A bar that strips caps from twelve rotating tools is guided by two of these. Heights are from the underside of the head's base plate, with the bar 16 mm above its lowest position. The guide runs in a linear ball bush of 8 mm bore, fixed at 2.5 to 47.5, and passes a 9 mm hole in the plate. Its foot stands in an 8 mm seat, 6 mm deep, in the bar's beam at -31, reachable only from beneath. The beam travels 20 mm up and 16 mm down, and the guides must end that stroke at the plate's underside and the bush's top. The drive, 120 N, stands 33 mm beside the caps, which puts 2 N·m of bending on each guide. A small magnet for the home switch rides on top, under a circuit board at 103. At two a machine we need 600 a year.

Ball bushes run directly on the surface, so it must be hard and ground. I start from bought linear shaft, 8 g6 and 60 HRC, and only cut it to 105 mm and turn the ends and grooves. Its top then reaches 94 mm at the upper end of the stroke, 9 mm under the board.

An M4 thread, 9 mm deep, in the foot takes a screw from beneath the beam. The top has a recess of 4.1 x 2 mm for the magnet. Both rods get it, so there is one part to stock.

Two grooves, 6 mm in diameter and 0.75 mm wide, hold retaining rings that end the stroke. They start 10.3 and 94.5 mm above the foot. The upper ring meets the bush after 16 mm down, the lower one meets the plate after 20 mm up.

The lower groove is the weak section, because the thread's 3.3 mm pilot hole just reaches it: 2,000 N·mm / 19.3 mm³ = 104 MPa, low for this steel.

The model, in FreeCAD:

```python
"""Ejector rod. It stands with its foot on z = 0, which is -31 from the underside of the head's base plate; BAR_Z, BUSH_Z and ROD_FOOT count from that underside."""

import FreeCAD as App
import Part
from FreeCAD import Vector

UP = Vector(0, 0, 1)
DOWN = Vector(0, 0, -1)
SLIP = 0.02

MAGNET_SEAT = (4.1, 2)
EJECTOR_RANGE = (-16, 20)
ROD_D = 8
ROD_L = 105
ROD_SUNK = 6
BUSH_L = 45
BUSH_Z = 2.5
BAR_Z = -44
BAR_H = 19
ROD_FOOT, ROD_THREAD, CLIP_GROOVE, ROD_CLIP_T = BAR_Z + BAR_H - ROD_SUNK, 9, 6, 0.7
ROD_CLIPS = (BUSH_Z + BUSH_L - EJECTOR_RANGE[0] - ROD_FOOT, -EJECTOR_RANGE[1] - ROD_CLIP_T - ROD_FOOT)  # they end the stroke
THREAD = {2: 0.4, 2.5: 0.45, 3: 0.5, 4: 0.7, 5: 0.8, 6: 1}


def drilled(shape, point, way, d, depth):
    """Drills a hole into the face at point that looks along way."""
    return shape.cut(Part.makeCylinder(d / 2, depth, point, way * -1))


def threaded(shape, point, way, m, depth):
    shape = drilled(shape, point, way, m, depth)
    return drilled(shape, point, way, m - THREAD[m], depth + 3 * THREAD[m])


def groove(shape, d, zs, outside):
    foot, height = Vector(0, 0, zs[0]), zs[1] - zs[0]
    ring = Part.makeCylinder(outside / 2, height, foot).cut(Part.makeCylinder(d / 2, height, foot))
    return shape.cut(ring)


rod = Part.makeCylinder(ROD_D / 2 - SLIP / 4, ROD_L)  # linear shaft 8 g6, 60 HRC
rod = rod.makeChamfer(0.6, [e for e in rod.Edges if isinstance(e.Curve, Part.Circle)])
for z in ROD_CLIPS:
    rod = groove(rod, CLIP_GROOVE, (z - 0.025, z + ROD_CLIP_T + 0.025), ROD_D)
rod = threaded(rod, Vector(0, 0, 0), DOWN, 4, ROD_THREAD)
rod = drilled(rod, Vector(0, 0, ROD_L), UP, *MAGNET_SEAT)  # for the home magnet

result = rod
Part.show(result)
```
